Cooled helium, still carrying oil mist, must cross from a riser to the inlet on top of an oil separator. Riser and separator already stand in the cabinet when this link is fitted, and it can only come from above.

- Riser: a plain socket, 12.8 mm wide and 10 mm deep, open upward. Its floor is the origin, in mm, z up.
- Separator: an equal socket, also open upward, with its floor at (−125, 0, 0).
- Between them, at x = −83, a thin drain pipe rises and turns off toward +y. Its top is at z = 45.
- Flow: 5.4 g/s at 2.3 MPa gauge and about 3.6 kg/m³.
- The gas stays below 60 °C, and its pressure never exceeds 3.1 MPa.
- Quantity: 1,200 a year.

Both sockets open upward at one level, so a plain U standing on its ends drops into both at once. It lies in one plane and has two 90° bends.

The crossing runs at z = 62. Its underside is then at 55.6 mm, 10 mm above the drain pipe. Each leg has 37 mm of straight tube: 10 mm goes into the socket, and 27 mm stays clear for the torch.

The tube is soft copper, 12.7 × 1 mm, brazed at both ends. A bend radius of 25 mm, about twice the diameter, serves both corners on one former and leaves 75 mm straight between them.

The wall sees 3.1 × 10.7/2 = 17 MPa at the highest pressure. The gas moves at 0.0054/(3.6 × 90e-6) = 17 m/s, so the bore costs little pressure.

The part in OpenSCAD (millimetres):

```openscad
// Separator pipe.

$fn = 96;
eps = 0.01;

// 1/2 in
MAIN_D = 12.7;
MAIN_WALL = 1;
MAIN_BEND = 25;
MAIN_DEEP = 10;

SKIRT_Z = 56.5;
RECESS_SILL = 323.5;
SILL_Z = SKIRT_Z + RECESS_SILL;
BASE_T = 3;
BASE_UNDER = 79;
DECK = BASE_UNDER + BASE_T;
RETURN_AT = [35, 105];
SEPARATOR_AT = [-140, 422];
PORT_H = 351;
PORT_Z = DECK + PORT_H;
IN_PORT_Z = PORT_Z - MAIN_DEEP;
GAS_Z = SILL_Z + RETURN_AT[1];
COOL_LANE = -15;

rise = GAS_Z - IN_PORT_Z;
across = COOL_LANE - SEPARATOR_AT[0];

// Quarter bend about the origin in the XZ plane, starting at angle from
module bend(d, from) {
    rotate([90, 0, 0])
        rotate([0, 0, from])
            rotate_extrude(angle = 90)
                translate([MAIN_BEND, 0])
                    circle(d = d);
}

// Solid rod along the pipe's path, its open ends lengthened by over
module run(d, over = 0) {
    // Legs
    for (x = [0, -across])
        translate([x, 0, -over])
            cylinder(d = d, h = rise - MAIN_BEND + over + eps);

    // Crossing
    translate([-MAIN_BEND + eps, 0, rise])
        rotate([0, -90, 0])
            cylinder(d = d, h = across - 2 * MAIN_BEND + 2 * eps);

    // Bends
    translate([-MAIN_BEND, 0, rise - MAIN_BEND])
        bend(d, 0);
    translate([-across + MAIN_BEND, 0, rise - MAIN_BEND])
        bend(d, 90);
}

difference() {
    run(MAIN_D);
    run(MAIN_D - 2 * MAIN_WALL, over = 1);
}
```
